- Lets a screw hold a soft palm skin without crushing it or working loose.
- Datum: the hard floor that the stack is tightened against. The screw goes on through it by a 2.4 mm hole.
- On the floor lies a silicone seat, 1.8 mm thick when free, with a 3.3 mm hole. It should be squeezed by about a tenth.
- The screw is a 2.2 mm tapping screw with a 4.2 mm head, coming from the silicone side.
- The head and this part sit in a round well, 6.2 mm across.
- Load: the screw's clamping force.
- Surroundings: hand sweat and damp.
- Three per hand, 600 a year.

Silicone creeps, so a screw tightened on it alone would lose its tension. This sleeve carries the clamping force from the screw head to the floor, and the silicone is compressed only to a set height. The sleeve is 1.6 mm long under its flange, which squeezes the 1.8 mm seat by 11%.

The outside diameter is 3.2 mm for the 3.3 mm hole, and the bore is 2.4 mm for the 2.2 mm screw. That leaves a 0.4 mm wall, too thin for plastic under a screw, so the part is stainless steel 303, which also resists damp and, less well than 304, sweat. The flange is 6 mm across to spread the load over the silicone inside the 6.2 mm well, and 0.3 mm thick. Everything is drilled and turned from bar in one chucking.

The model, in build123d:

```python
"""Cover spacer."""

from build123d import *

CLEAR = {1.6: 1.7, 2: 2.2, 2.2: 2.4, 2.5: 2.7}
SPACER_D = 3.2
COVER_FLANGE_D = 6
COVER_FLANGE_T = 0.3
POST_GRIP = 1.6


def turned(*points):
    """A half section for a revolve about Z, from (diameter, z) pairs."""
    return Plane.XZ * Face(Wire.make_polygon([(d / 2, z) for d, z in points]))


def spacer_profile(length, flange_d, flange_t):
    """The underside of its flange lies on z = 0."""
    return [(SPACER_D, -length), (SPACER_D, 0), (flange_d, 0), (flange_d, flange_t)]


COVER_SPACER = spacer_profile(POST_GRIP, COVER_FLANGE_D, COVER_FLANGE_T)
profile = COVER_SPACER
bore = CLEAR[2.2]

with BuildPart() as piece:
    revolve(turned((bore, profile[0][1]), *profile, (bore, profile[-1][1])), Axis.Z)

result = piece.part
```
